Corner piece for the rings of a folding tower, 360 a year. Two hinges meet at it, one from the layer above and one from the layer below.

Measure from the tower's axis and the ring's mid-plane. The ring is 2 mm thick. Its notch is 9.1 mm wide, with a square root 19.95 mm from the axis, and the ring's octagon has its corner at 32 mm.

Each hinge ends in a round bead, 2 mm in diameter and 11.5 mm long. It lies radially, centred 26 mm from the axis, with its own axis 1.5 mm above or below the mid-plane. The hinge's 1.6 mm web swings as the layer folds; it is only 2 mm long at the outer end and longer further in.

A folded layer loads each bead with 3.1 N and 30 N mm. The beads go in by hand and must stay put until they are fixed for good.

Each bead has to be caught first and bonded afterwards, so the node needs a groove that closes over it. That calls for a material that gives: polyurethane rubber of 95 Shore A, pressed in a two-part mould that parts at half thickness.

The body fills the ring's notch, 9 mm wide and 2 mm thick, with a point at 32 mm. On both faces runs a groove of 1.05 mm radius about the bead's axis, which leaves 0.05 mm for glue. The floor between the two grooves is 0.9 mm.

Two lips, 1.1 mm high, stand along each groove. Their mouth is 1.72 mm wide, so the 2 mm bead snaps in and stays. They are 7 mm long and end 29.5 mm from the axis, which leaves the short outer end of the web free to bend. With the lips, groove and bead share about 40 mm² of bond: 7 mm over 250° and 4.5 mm over 123°.

The part in CadQuery (millimetres):

```python
"""Node."""

import math
import cadquery as cq

SIDES = 8
SIDE = 360 / SIDES
RING_R = 32
RING_T = 2
NODE_W, NODE_ROOT = 9, 20  # a five-sided node at each corner, from the root radius outward
GLUE_GAP = 0.05
FOLD_R = 26
BEAD_D = 2
BEAD_Z = 1.5
NODE_GROOVE_R = BEAD_D / 2 + GLUE_GAP
NODE_LIP_L, NODE_LIP_H, NODE_LIP_TOP, NODE_LIP_FOOT = 7, 1.1, 3.4, 5  # two lips close over the bead: length, height, and width over both at top and foot


def node_outline():
    half = NODE_W / 2
    shoulder = RING_R - half * math.tan(math.radians(SIDE / 2))
    return [(NODE_ROOT, -half), (shoulder, -half), (RING_R, 0), (shoulder, half), (NODE_ROOT, half)]


def grooved_node():
    """The five-sided corner at which two ring panels meet the folds. On each of its two faces a crease's bead snaps in between two lips and is bonded in the groove.
    The lips stop short of the corner, where the crease's web is shortest and needs room to bend."""
    foot, top = RING_T / 2, RING_T / 2 + NODE_LIP_H
    lips = (
        cq.Workplane("YZ", origin=(FOLD_R, 0, 0))
        .polyline([(-NODE_LIP_FOOT / 2, foot), (NODE_LIP_FOOT / 2, foot), (NODE_LIP_TOP / 2, top), (-NODE_LIP_TOP / 2, top)])
        .close()
        .extrude(NODE_LIP_L / 2, both=True)
    )
    groove = cq.Workplane("YZ").center(0, BEAD_Z).circle(NODE_GROOVE_R).extrude(RING_R)
    return (
        cq.Workplane("XY")
        .polyline(node_outline())
        .close()
        .extrude(RING_T / 2)
        .union(lips)
        .cut(groove)
        .mirror("XY", union=True)
    )


result = grooved_node()
```
